The outermost suction cup of a sheet-handling tool has to hang beside its post, because its air hose enters from behind the stem. Design the piece that carries it. The post's end is a flat 20 mm disc with a central M6 thread; the cup's axis is parallel to the post's, 55 mm away, and the cup has an M8 stem held by a 13 mm hexagon and a nut. The cup pulls with 24 N at most. Fitters must be able to swing it round the post to suit another sheet. The robot carries the tool as payload, so grams matter. Expect 400 pieces a year.

The load is small and the offset short, so I cut a flat arm from 4.76 mm plate in 6061-T6. It reaches only toward the cup: 79 mm long in all, with 12 mm beyond each hole's centre. Carrying it past the post on the other side would add weight and hold nothing.

At the post's hole the section is weakest, and there the cup's pull gives 24 × 55 / 65.7 = 20 MPa. The cup's end sinks by about 0.1 mm, too little to disturb its seal.

A width of 24 mm covers the 20 mm end of the post and the 13 mm nut. One 6.6 mm hole takes the screw, so loosening it lets the arm swing to a new angle; an 8.5 mm hole takes the stem.

Laser cutting makes the outline and both holes in one pass, and a new cup position needs only a changed drawing. The corners are rounded to 10 mm, and the piece is tumbled so that no edge can nick the hose.

The part in build123d (millimetres):

```python
"""Single cup bar."""

from functools import cache
from typing import NamedTuple
from build123d import *

CLEARANCE = {3: 3.4, 4: 4.5, 5: 5.5, 6: 6.6, 8: 9, 10: 11, 16: 18}


def facing(origin, normal, along):
    return Plane(origin, x_dir=along, z_dir=normal)


def beside(plane, u, v, z=0):
    return facing(plane.from_local_coords((u, v, z)), plane.z_dir, plane.x_dir)


def corners(w, h):
    return [(w / 2, h / 2), (-w / 2, h / 2), (-w / 2, -h / 2), (w / 2, -h / 2)]


class Flat(NamedTuple):
    """A machined flat, w x h with corners r, under `over` of metal; land: its width where it is only a rim."""
    name: str
    face: Plane
    w: float
    h: float
    r: float
    over: float
    land: float = 0


class Bore(NamedTuple):
    """A round seat sunk into a face, with a lead-in; cored: the opening that is there before; fit: H7; over: stock on the face."""
    name: str
    face: Plane
    d: float
    depth: float
    cored: float = 0
    lead: float = 0.5
    fit: bool = True
    over: float = 0


class Spigot(NamedTuple):
    """The end of a hub, cut down to d over a length."""
    name: str
    face: Plane
    d: float
    depth: float


CENTRE = [(0, 0)]
PLATE = 4.76
POSTS = [(165, 0, (-80, 80)), (-90, -55, (-64, 64)), (-290, -60, (55,))]  # along the beam, the bar's angle, its cups
BAR_W = 24
CUP_HOLE = 8.5


def outline(points):
    """A polygon of (u, v), or (u, v, radius) where the corner is round."""
    with BuildSketch() as sketch:
        with BuildLine():
            Polyline(*[p[:2] for p in points], close=True)
        make_face()
        for u, v, r in (p for p in points if len(p) == 3):
            fillet(sketch.vertices().sort_by_distance((u, v, 0))[0], r)
    face = sketch.face()
    return face if face.normal_at().Z > 0 else -face


def disc(r, u=0, v=0):
    return Face(Wire.make_circle(r, Plane((u, v, 0))))


def panel(w, h, r, u=0, v=0):
    return outline([(u + x, v + y, r) if r else (u + x, v + y) for x, y in corners(w, h)])


def prism(plane, shape, start, end, draft=0, edge=0):
    """The shape, on that plane, drawn from start to end; it narrows by draft, and its far edge is rounded."""
    with BuildPart() as body:
        extrude(plane.offset(start) * (shape if end > start else -shape), amount=abs(end - start), taper=draft)
        if edge:
            fillet(body.faces().sort_by(Axis(plane.origin, plane.z_dir))[-1 if end > start else 0].edges(), edge)
    return body.part


def spun(points, plane=Plane.XY):
    """An outline of (radius, z), revolved about the plane's normal."""
    with BuildPart() as body:
        revolve(plane.location * (Plane.XZ * outline(points)), axis=Axis(plane.origin, plane.z_dir))
    return body.part


@cache
def hole_shape(d, depth, tap, thread, over, sink, point):
    wall = [(0, over + 0.2), (sink / 2, over + 0.2), (sink / 2, 0)] if sink else [(0, over + 0.2)]
    top = wall[-1][1]
    if not d:
        return spun(wall + [(0, 0)])
    wall += [(tap / 2, top), (tap / 2, -thread), (d / 2, -thread)] if tap else [(d / 2, top)]
    return spun(wall + [(d / 2, -depth), (0, -depth - point * d)])


def cuts(*features):
    """The room that flats, bores, spigots and holes take out of a piece."""
    rooms = []
    for f in features:
        if isinstance(f, Flat):
            rooms.append(prism(f.face, disc(f.r) if f.w == f.h == 2 * f.r else panel(f.w, f.h, f.r), 0, f.over + 0.5))
        elif isinstance(f, Bore):
            mouth = [(f.d / 2 + f.lead, 0), (f.d / 2, -f.lead)] if f.lead else [(f.d / 2, 0)]
            rooms.append(spun([(0, f.over), *[(mouth[0][0], f.over)] * (f.over > 0), *mouth, (f.d / 2, -f.depth), (0, -f.depth)], f.face))
        elif isinstance(f, Spigot):
            rooms.append(spun([(f.d / 2, 1), (f.d / 2 + 12, 1), (f.d / 2 + 12, -f.depth), (f.d / 2, -f.depth)], f.face))
        else:
            shape = hole_shape(f.d, f.depth, f.tap, f.thread, f.over, f.sink, f.point).solid()
            rooms.append([shape.moved(beside(f.face, *spot).location) for spot in f.spots])
    return rooms


def machined(blank, *features):
    with BuildPart() as piece:
        add(blank)
        for room in cuts(*features):
            add(room, mode=Mode.SUBTRACT)
    return piece.part


def plate(shape, thickness, windows=(), holes=(), *features):
    """A flat piece with its cut windows, its cut holes (diameter, spots), and what is machined afterwards."""
    with BuildPart() as piece:
        with BuildSketch():
            add(shape)
            for window in windows:
                add(window, mode=Mode.SUBTRACT)
            for d, spots in holes:
                with Locations(*spots):
                    Circle(d / 2, mode=Mode.SUBTRACT)
        extrude(amount=thickness)
    return machined(piece.part, *features)


cups = POSTS[2][2]

ends = min(0, *cups), max(cups)

result = plate(panel(ends[1] - ends[0] + BAR_W, BAR_W, 10, sum(ends) / 2), PLATE, holes=[(CLEARANCE[6], CENTRE), (CUP_HOLE, [(x, 0) for x in cups])])
```
